This housing holds a hip bearing against the side wall of a small robot's trunk; there are two per robot, 40 a year. With the hip axis and the wall's outer face as datum, the bearing is 27 mm outside and 4 mm wide, lies from 1 to 5 mm out, and has an inner ring that turns with the leg, with shields up to 25.2 mm across set 0.3 mm below its faces, while the 2 mm wall has M2 threads 15.5 mm fore and aft and 6 mm above and below the axis. A servo's spline, not the wall, decides where the axis finally lies, and the bearing is tilted with about 1 N m when the robot stands on one leg, or up to 2.45 N m when the leg's sideways joint stalls; the leg's bracket turns 6 mm out from the wall, so nothing may stand beyond that.

The bearing needs a round, square seat that a folded wall cannot give, so I mill a block from 6061 flat bar and bore it. It is 5 mm thick: 4 mm for the bearing and a 1 mm lip behind it. The lip opens at 25 mm, so it supports the outer ring and leaves the inner one free; the shields, set back 0.3 mm, clear it. The seat is 26.99 mm, a press fit that takes out play.

The outline is 38 by 30 mm with 9 mm corners, just enough to surround the seat and the screws. The holes are 2.6 mm for M2, so the block finds its place on the spline before it is tightened. The heads sink 1.8 mm into counterbores, clear of the turning bracket.

The worst tilt pulls on screw pairs 12 mm apart: 2,450 / 12 = 204 N, or about 102 N a screw.

The model, in FreeCAD:

```python
"""Hip block.

The origin lies on the hip axis in the block's outer face, 5 mm out from the wall; z points away from the wall, and x runs fore and aft.
"""

import FreeCAD as App
import Part
from FreeCAD import Vector

EDGE_BREAK = 0.3
M2_LOOSE = 2.6
HORN_FACE = 25
BOSS_TOP = 19
HIP_D = 27
HIP_W = 4
BLOCK_SEAT = HIP_D - 0.01
HUB_SHOULDER = HORN_FACE - 1
BLOCK_W, BLOCK_H, BLOCK_R, BLOCK_T, BLOCK_HOLE = 38, 30, 9, HUB_SHOULDER - BOSS_TOP, 25
BLOCK_SCREWS = [(x, y) for x in (-15.5, 15.5) for y in (-6, 6)]
BLOCK_SINK_D, BLOCK_SINK = 4.6, 1.8

# Seats the hip bearing on the trunk's side wall
piece = Part.makeBox(BLOCK_W, BLOCK_H, BLOCK_T, Vector(-BLOCK_W / 2, -BLOCK_H / 2, -BLOCK_T))
corners = [e for e in piece.Edges if abs(e.CenterOfMass.z + BLOCK_T / 2) < 1e-6]
piece = piece.makeFillet(BLOCK_R, corners)
piece = piece.cut(Part.makeCylinder(BLOCK_HOLE / 2, BLOCK_T, Vector(0, 0, -BLOCK_T)))
piece = piece.cut(Part.makeCylinder(BLOCK_SEAT / 2, HIP_W, Vector(0, 0, -HIP_W)))
piece = piece.cut(Part.makeCone(BLOCK_SEAT / 2, BLOCK_SEAT / 2 + EDGE_BREAK, EDGE_BREAK, Vector(0, 0, -EDGE_BREAK)))
for x, y in BLOCK_SCREWS:
    piece = piece.cut(Part.makeCylinder(M2_LOOSE / 2, BLOCK_T, Vector(x, y, -BLOCK_T)))
    piece = piece.cut(Part.makeCylinder(BLOCK_SINK_D / 2, BLOCK_SINK, Vector(x, y, -BLOCK_SINK)))

result = piece.removeSplitter()
Part.show(result)
```
